Each two-cylinder head of a diesel engine needs an oil-tight lid over its valve gear.

Datum: the head's top face, midway between the cylinders, on the line of the valves; "back" is away from the injectors.

- Valve gear fills 138 mm to each side, from 21 mm in front to 129 mm behind, and reaches 117 mm high at full lift.
- Four head bolts stand under the lid too. Their heads are 10 mm high and reach 148 mm to each side.
- Two M10 studs stand 84 mm to each side and 32 mm back. Their upper thread runs from 125 to 150 mm high.
- A rubber gasket, 1.5 mm when squeezed, lies under the joint.
- Injector bosses begin 57 mm in front. A water pipe passes 152 mm behind. The neighbouring heads are at 336 mm pitch.
- Hot oil mist inside, painted outside.
- 180 a year.

A deep closed box with rounded edges suits casting. At 180 a year a sand mould with one core is enough, in A356, which flows well and is light to lift off.

The joint flange is 324 × 201 mm and 9 mm thick. It leaves 5 mm to the injector bosses, 3 mm to the water pipe's line and 12 mm to the next cover.

The hood is 126 mm high with 6 mm walls, so on its gasket the roof's inside is 121.5 mm above the head. The adjusting screws rise to 117 mm and clear it by about 4.5 mm.

The two studs do all the clamping. Each passes an 11 mm hole in a raised boss that gives the nut and its washer a seat at 139.5 mm, within the stud's thread. Under a plain nut the 0.5 mm gap round each stud would stay open, and oil could creep out. So each stud gets a dome nut, which closes over the thread, on a steel sealing washer 20 mm across and 2 mm thick. The washer has FKM rubber, which stands hot oil, on both faces, to seal against the boss and the nut; 8.5 mm of the stud still stands in the nut. The stiff box carries that force down to the flange, so the flange needs no bolts.

The walls have 1.2° of draft and the outer edges a 13 mm radius. The upper front edge is sloped, and the wall there is 5.2 mm thick.

The model, in CadQuery:

```python
"""Rocker cover. Its joint face is at z = 0, which lies 1.5 above the head's top face; y points back."""

import cadquery as cq

DRAFT = 1.2
CLEAR = {4: 4.5, 5: 5.5, 6: 6.6, 8: 9, 10: 11, 12: 13.5, 16: 17.5, 24: 26}  # clearance holes
BOTH = (-1, 1)

CYLINDER_PITCH = 168
COVER_H = 126
COVER_NUTS = [(s * CYLINDER_PITCH / 2, 32) for s in BOTH]


def rocker_hood(wall=0):
    """The rocker cover's outside, or the hollow that lies a wall further in."""
    hood = (
        cq.Workplane("XY", origin=(0, 48.5, 0))
        .rect(316 - 2 * wall, 193 - 2 * wall)
        .extrude(COVER_H - wall, taper=DRAFT)
    )
    slope = (
        cq.Workplane("YZ")
        .polyline([(wall - 54, 61), (wall - 14, 132), (-60, 132)])
        .close()
        .extrude(160, both=True)
    )
    return hood.cut(slope).edges("not <Z").fillet(13 - wall)


def rocker_cover_casting():
    flange = (
        cq.Workplane("XY", origin=(0, 48.5, 0))
        .placeSketch(cq.Sketch().rect(324, 201).vertices().fillet(16))
        .extrude(9, taper=3)
    )
    bosses = (
        cq.Workplane("XY", origin=(0, 0, COVER_H))
        .pushPoints(COVER_NUTS)
        .circle(26 / 2)
        .extrude(12, taper=5)
    )
    cover = rocker_hood().union(flange).union(bosses)
    ledges = cover.faces("+Z").vals()
    edges = [edge for ledge in ledges for wire in ledge.innerWires() for edge in wire.Edges()]
    return cover.newObject(edges).fillet(2.5).cut(rocker_hood(6))


# a sealing washer under each dome nut closes the gap round its stud
nut_holes = (
    cq.Workplane("XY", origin=(0, 0, COVER_H + 12))
    .pushPoints(COVER_NUTS)
    .circle(CLEAR[10] / 2)
    .extrude(-20)
)

result = rocker_cover_casting().cut(nut_holes)
```
